A tiller is lifted by an actuator that pulls on a 19 mm pin held between two cheeks. We need the right cheek, 20 a year; its inner face stands 16 mm from the actuator's middle. Measured from the pin, the tiller's cross beam (a tube 30 mm deep from front to back and 60 mm high, its corners rounded to 6 mm) has its front face 6 mm behind and its top 113 mm below. A 2.5 mm hood covers the beam from 8 mm behind its front face, runs level to 62 mm behind the pin and then rises at 37°. A shaft guard stands on that slope: its foot starts 16 mm up it, and its upper front corner is 31 mm behind and 10 mm below the pin. The cheek's share of the pull is 3.75 kN at most, forward, between 15° down and 34° up. The frame is welded.

The pull acts 113 mm above the beam, so the cheek is a short cantilever that must grow toward its foot. It is cut by laser from 8 mm S355 and welded on.

The foot hooks over the beam. It lies on the beam's top and on the hood, and reaches 52 mm down the beam's front face, so the welds take the overturning moment along two sides. At the back it ends 12 mm up the hood's slope, 4 mm short of the guard.

The head is 50 mm wide round a 19.2 mm hole, and passes the guard's corner with at least 4 mm to spare. The most stressed section is 50 mm below the pin, where the plate is some 52 mm wide. There 3,750 × 50 / (8 × 52² / 6) gives 52 MPa, well inside S355. Below it a 40 mm radius leads the rear edge out to the foot, without a notch.

CAD program (CadQuery, mm):

```python
"""Mast plate. X runs to the rear and Y up, with the pin at (680, 425); the inner face is at Z = 8."""

from math import atan2, cos, degrees, radians, sin
import cadquery as cq

MAST_PIN = (680, 425)
LINK_PIN = 19
MAST_T = 8
TILLER_BEAM, TILLER_BEAM_AT = (30, 60, 4), (701, 282)
HOOD, HOOD_T = ((694, 312), (743, 312), (841, 387), (981, 401), (1072, 334)), 2.5  # the hood's underside, and its thickness


def polar(origin, radius, angle):
    return origin[0] + radius * cos(radians(angle)), origin[1] + radius * sin(radians(angle))


def heading(a, b):
    return degrees(atan2(b[1] - a[1], b[0] - a[0]))


def along_edge(a, b, run):
    return polar(a, run, heading(a, b))


BEAM_FRONT, BEAM_TOP = TILLER_BEAM_AT[0] - TILLER_BEAM[0] / 2, TILLER_BEAM_AT[1] + TILLER_BEAM[1] / 2
HOOD_TOP = ((HOOD[0][0], BEAM_TOP + HOOD_T), *[polar(b, HOOD_T / cos(radians(heading(a, b) - heading(b, c)) / 2), 90 + (heading(a, b) + heading(b, c)) / 2) for a, b, c in zip(HOOD, HOOD[1:], HOOD[2:])], polar(HOOD[-1], HOOD_T, 90 + heading(*HOOD[-2:])))


def mast_outline():
    """The outline's corners; a point's third number rounds that corner."""
    x, z = MAST_PIN
    return [
        (*HOOD_TOP[1], 5),
        HOOD_TOP[0],
        (HOOD_TOP[0][0], BEAM_TOP),
        (BEAM_FRONT, BEAM_TOP, 3),
        (BEAM_FRONT, BEAM_TOP - 52),
        (BEAM_FRONT - 16, BEAM_TOP - 52, 6),
        (BEAM_FRONT - 30, BEAM_TOP + 30, 40),
        (x - 25, z + 25, 24),
        (x + 25, z + 25, 24),
        (x + 28, z - 50, 40),
        along_edge(*HOOD_TOP[1:3], 12),
    ]


points = mast_outline()
plate = (
    cq.Workplane("XY")
    .polyline([p[:2] for p in points])
    .close()
    .moveTo(*MAST_PIN)
    .circle((LINK_PIN + 0.2) / 2)
    .extrude(MAST_T)
)
for p in points:
    if len(p) > 2:
        corner = cq.selectors.NearestToPointSelector((p[0], p[1], MAST_T / 2))
        plate = plate.edges(corner).fillet(p[2])

result = plate
```
